- Front half of a toy robot's right leg and boot. It also carries the lever that moves the leg.
- Datum: the hip axis, y to the front, seam at y = 0; x along the leg, z across it.
- Hip: a fixed post, 5.2 mm at the seam and slightly wider forward, ends at a face at y = 11.8. An 8 mm boss faces it at y = 0.
- Drive: a plate at y = 13 to 16 has a slot for a 4 mm pin, centred at (-11.3, -5.3). Another plate moves at y = 16.1. Force up to 29 N.
- The leg swings from 26 to 80 degrees below level. A shell ledge passes 20.3 mm from the hip, above the thigh; no finger may get in there.
- Foot: a 2 mm axle at (45.3, 3.7) ends at y = 25. A 20 mm roller reaches y = 22.4.
- Rear half: two 2.3 x 8 mm screws at (16, 8) and (36.5, 17.5), reaching y = 5.8.
- Press on the boot: 110 N. 200,000 a year.

Moulding leg and lever in one piece of ABS saves a joint where the drive force enters. All of it draws along y. The wall is 1.6 mm.

The hub runs on the post from y = 0.2 to 11.6, which leaves 0.2 mm of play at each end. From it a blade 4.5 mm wide rises to y = 12.4 and carries the pin. The pin is pointed, to find its slot, and ends at 15.8 mm, clear of the second plate. With 29 N in the middle of the first plate, 2.1 mm from the root, the pin sees about 10 MPa.

A hood of 17.4 mm radius on the thigh is centred on the hip. It keeps the gap to the ledge under 4 mm through the swing. Low spigots on the two screw posts line up the halves. The axle's end sits in a blind bore behind the roller's opening.

The model, in build123d:

```python
"""Right leg front."""

import math
from functools import cache
from build123d import *

REAR, FRONT = -1, 1
BOTH = (-1, 1)
DRAFT = 0.7
PIN_DRAFT = 0.6
LIMB_WALL = 1.6
LINE_W, LINE_DEPTH = 1.0, 0.5  # moulded panel lines
FAR = 45  # beyond every skin, front and back
SHELL_POST = 5.2
PILOT = 1.8
CLEAR = 2.6
WELL = 4.9
POST = 4.6
WELL_WALL, WELL_FLOOR = 1.3, 1.6
LEG_TILT = 35
THIGH = [(-6.5, -6.5, -3.5, -3, 0.6), (7, -5.5, 7, -1.5, 0.67), (28, -3.5, 24, 2, 1), (23, 19, 19, 13, 1), (10, 19, 10, 13, 0.67),
         (-1.5, 19, 2, 13, 0.8), (-6.5, 6, -3.5, 4, 0.67)], 11.5
KNEE = [(12.5, -6, 15, 1.5, 1), (23.5, -5.5, 20.5, 2, 1), (22.5, 8, 19.5, 8, 0.67), (19, 20.5, 17.5, 13, 1), (9.5, 20.5, 12.5, 13, 1),
        (10.5, 8, 13, 7.5, 0.67)], 13
SHIN = [(22.5, -4.5, 27, 4, 1), (34, -6, 34, 3, 0.67), (46, -1.5, 42, 5, 0.8), (46, 32, 41, 22, 0.8), (29, 30.5, 30, 21, 0.67),
        (14.5, 24, 23, 18, 1), (19.5, 10, 24.5, 11, 0.67)], 24.5
FOOT = [(37, -3, 43.5, 3, 0.9), (56, -4, 51, 2.5, 0.6), (56, 20, 52, 20, 0.67), (56, 46, 50, 39.5, 0.85), (36, 45.5, 43.5, 38.5, 0.75),
        (27.5, 27, 42, 24, 0.67)], 27
KNEE_SCREW, ANKLE, ANKLE_D, ANKLE_Y, ANKLE_RING = (16, 8), (36.5, 17.5), 16, 28, 10.5
HEEL_OPENING = [(34.6, -10), (60, -10), (60, 15), (49, 15), (34.6, 2.4)]
ROLLER_AT = (45.3, 3.7)
ROLLER_W = 22.2
AXLE_D = 2
AXLE_L = 50
HOOD_R, HOOD_HALF, HOOD_ARC = 17.4, 10.8, (60, 125)  # turns about the hip under the ledge, so that the way in stays under 4 wide
HIP_BOSS, HIP_HUB, HIP_FACE, RUN, END_PLAY = 8, 11.4, 11.8, 0.15, 0.2
LEAD_IN = 0.5
LEVER_PIN = 4
LEVER_W = 4.5
LEVER_Y = 12.4
LEG_PIN_Y = 15.8
LEG_LEVER = 12.5
LEG_LEVER_RISE = 10


def turned(point, angle, about=(0, 0)):
    """A point of a limb as it lies with the limb tilted down by angle."""
    c, s = math.cos(math.radians(angle)), math.sin(math.radians(angle))
    return about[0] + point[0] * c + point[1] * s, about[1] - point[0] * s + point[1] * c


def inset(points, by, closed=True):
    """An outline with each side moved inward; an open line moves to its left."""
    sides = [Vector(*b) - Vector(*a) for a, b in zip(points, points[1:] + points[:1] * closed)]
    normals = [Vector(-s.Y, s.X).normalized() for s in sides]
    if closed and sum(a[0] * b[1] - a[1] * b[0] for a, b in zip(points, points[1:] + points[:1])) < 0:
        by = -by
    pairs = zip(normals[-1:] + normals, normals) if closed else zip(normals[:1] + normals, normals + normals[-1:])
    moved = [Vector(*p) + (m + n) * (by / (1 + m.dot(n))) for p, (m, n) in zip(points, pairs)]
    return [(p.X, p.Y) for p in moved]


def prism(points, y0, y1, draft=DRAFT, radius=0):
    """An outline in x and z drawn from y0 to y1. It narrows on the way, or widens if the draft is negative."""
    if draft < 0:
        grow = abs(y1 - y0) * math.tan(math.radians(-draft))
        return prism(inset(points, -grow), y1, y0, -draft, radius and radius + grow)
    face, way = Face(Wire.make_polygon([(x, y0, z) for x, z in points])), Vector(0, y1 - y0, 0)
    face = face.fillet_2d(radius, face.vertices()) if radius else face
    face = face if face.normal_at().dot(way) > 0 else -Face(face.outer_wire())
    return Solid.extrude_taper(face, way, draft) if draft else Solid.extrude(face, way)


def rod(at, y0, y1, d, draft=0.0):
    """A pin or hole along y, of diameter d at y0, with draft as for prism."""
    length, plane = abs(y1 - y0), Plane((at[0], y0, at[1]), x_dir=(1, 0, 0), z_dir=(0, y1 - y0, 0))
    return Solid.make_cone(d / 2, d / 2 - length * math.tan(math.radians(draft)), length, plane) if draft else Solid.make_cylinder(d / 2, length,
        plane)


def pilot(at, y0, y1, d=PILOT):
    """A cored hole for a tapping screw, which enters at y0."""
    return rod(at, y0, y1, d + 0.06, PIN_DRAFT)


def turned_body(profile, axis=Axis.Z):
    """A body of revolution from corners given as radius and place along the axis."""
    across = Plane(axis.position, z_dir=axis.direction).x_dir
    return Solid.revolve(Face(Wire.make_polygon([axis.position + across * r + axis.direction * h for r, h in profile])), 360, axis)


def pointed_pin(at, y0, y1, d, lead=LEAD_IN):
    """A drafted pin along +y, of diameter d at y0, with a cone at its end."""
    r, length = d / 2, y1 - y0
    end = r - (length - lead) * math.tan(math.radians(PIN_DRAFT))
    return turned_body([(0, 0), (r, 0), (end, length - lead), (end - lead, length), (0, length)], Axis((at[0], y0, at[1]), (0, 1, 0)))


def mix(a, b, share):
    return tuple(p + (q - p) * share for p, q in zip(a, b))


def corner(start, tip, end, fullness):
    """The poles of a curve that rounds the corner at tip: fullness 0.55 is a circle's, 1 nearly square."""
    return [start, mix(start, tip, fullness), mix(end, tip, fullness), end]


def sculpted(rings, closed=True):
    """A smooth solid over rings of cubic curves; it passes through every third ring. Open rings are shut by a flat face."""
    curve = lambda poles: Edge.make_bezier(*poles)
    bands = [rings[k:k + 4] for k in range(0, len(rings) - 1, 3)]
    faces = [Face.make_bezier_surface([ring[i] for ring in band]) for band in bands for i in range(len(rings[0]))]
    chords = [[] if closed else [Edge.make_line(ring[-1][-1], ring[0][0])] for ring in (rings[0], rings[-1])]
    faces += [Face(Wire([*map(curve, ring), *chord])) for ring, chord in zip((rings[0], rings[-1]), chords)]
    if not closed:
        faces.append(Face(Wire([*(curve([ring[i][i] for ring in band]) for band in bands for i in (0, -1)), *chords[0], *chords[1]])))
    return Solid(Shell(faces)).fix()


def cushion(form, side, wall=0.0, fullness=0.8, place=lambda u, v, h: (u, h, v)):
    """One half of a limb's segment, rising from its seam to its crown. With wall: the room inside, which runs past the seam."""
    corners, depth = form[0], form[1] - wall
    seam = inset([c[:2] for c in corners], wall)
    crown = [mix(s, c[2:4], max(1, 0.4 / math.dist(s, c[2:4]))) for s, c in zip(seam, corners)]
    lean = inset(seam, fullness * depth * math.tan(math.radians(2)))
    rings = []
    for outline, h in ((seam, -0.5 * bool(wall)), (lean, fullness * depth), ([mix(c, s, fullness) for s, c in zip(lean, crown)], depth),
                       (crown, depth)):
        p = [place(u, v, side * h) for u, v in outline]
        rings.append([corner(mix(p[i - 1], p[i], 0.5), p[i], mix(p[i], p[(i + 1) % len(p)], 0.5), c[4]) for i, c in enumerate(corners)])
    return sculpted(rings)


def hood(side, wall=0.0):
    """A sector about the hip, on top of the thigh."""
    wedge = inset([(0, 0), *(turned((2 * HOOD_R, 0), -angle) for angle in HOOD_ARC)], wall)
    y0, y1 = -0.5 * side * bool(wall), side * (HOOD_HALF - wall)
    return rod((0, 0), y0, y1, 2 * (HOOD_R - wall), 1).intersect(prism(wedge, y0, y1 + side, 1))[0]


@cache
def leg_skin(side, wall=0.0):
    ankle = rod(ANKLE, side * (ANKLE_Y - wall), side * 9, ANKLE_D - 2 * wall, -8)
    return cushion(THIGH, side, wall, 0.9).fuse(cushion(KNEE, side, wall), cushion(SHIN, side, wall), cushion(FOOT, side, wall, 0.9), ankle,
                                                hood(side, wall))


def lever_pin(length, rise, tilt):
    """Where a limb's lever ends, in the limb's own frame."""
    return turned((-length, 0), rise - tilt)


def lever(root, length, rise, tilt, top):
    """A blade from the corners of its root in the front half of a limb, with the pin that runs in the slider."""
    tip, half = -length - LEVER_W / 2, LEVER_W / 2
    blade = [turned(p, rise - tilt) for p in ((tip, -half), *root, (tip, half))]
    pin = lever_pin(length, rise, tilt)
    return [prism(blade, 0, LEVER_Y, radius=1.6), pointed_pin(pin, LEVER_Y - 1, top, LEVER_PIN + 0.05, 0.7)]


def heel_opening(side):
    return prism(HEEL_OPENING, side * (ROLLER_W + 0.4), -side, -3)


def leg_wells(side, grow=0.0):
    """The hip's bore, and in the rear half the two screw wells."""
    bore = rod((0, 0), -side * (1 + grow), side * FAR, (HIP_BOSS if side == REAR else SHELL_POST) + 2 * RUN + 2 * grow, -PIN_DRAFT)
    return [bore] + [rod(at, grow - WELL_FLOOR - 0.6, -FAR, d + 2 * grow, -PIN_DRAFT)
                     for at, d in ((KNEE_SCREW, WELL), (ANKLE, WELL + 0.6)) if side == REAR]


@cache
def leg_half(side):
    """Of the right leg, along x from the hip."""
    screws = [(KNEE_SCREW, WELL, KNEE[1]), (ANKLE, WELL + 0.6, ANKLE_Y)]
    with BuildPart() as room:
        add(leg_skin(side, LIMB_WALL))
        add([rod(at, 0, side * FAR, well + 2 * WELL_WALL if side == REAR else POST, -PIN_DRAFT) for at, well, _ in screws], mode=Mode.SUBTRACT)
        add([rod(ROLLER_AT, side * (ROLLER_W + 0.4), side * FAR, POST, -DRAFT), rod((0, 0), 0, side * FAR, HIP_HUB, -DRAFT)], mode=Mode.SUBTRACT)
    with BuildPart() as half:
        add([leg_skin(side), rod((0, 0), side * (HIP_FACE - END_PLAY), side * 3, HIP_HUB - 0.2, -DRAFT)])
        add(room.part, mode=Mode.SUBTRACT)
        add(heel_opening(side), mode=Mode.SUBTRACT)
        if side == FRONT:
            # Lever; spigots on the screw posts; relief over the rear shell's boss
            add([*lever([(-3.5, s * LEVER_W / 2) for s in BOTH], LEG_LEVER, LEG_LEVER_RISE, LEG_TILT, LEG_PIN_Y),
                 *(rod(at, 0, -0.6, POST - 0.2) for at, *_ in screws)])
            add([pilot(at, -1, min(depth - LIMB_WALL - 0.4, 17)) for at, _, depth in screws] + [rod((0, 0), -1, END_PLAY, HIP_BOSS + 2 * RUN)],
                mode=Mode.SUBTRACT)
        else:
            add([rod(at, 1, -4, CLEAR) for at, *_ in screws] + [rod(at, 1, -0.6, POST - 0.1) for at, *_ in screws], mode=Mode.SUBTRACT)
        add(leg_wells(side) + [rod(ROLLER_AT, side * (AXLE_L / 2 + 0.2), side * ROLLER_W, AXLE_D + RUN, -PIN_DRAFT)], mode=Mode.SUBTRACT)
        add(rod(ANKLE, side * (ANKLE_Y - LINE_DEPTH), side * FAR, ANKLE_RING + LINE_W).cut(rod(ANKLE, 0, side * FAR, ANKLE_RING - LINE_W)),
            mode=Mode.SUBTRACT)
    return half.part


result = leg_half(FRONT)
```
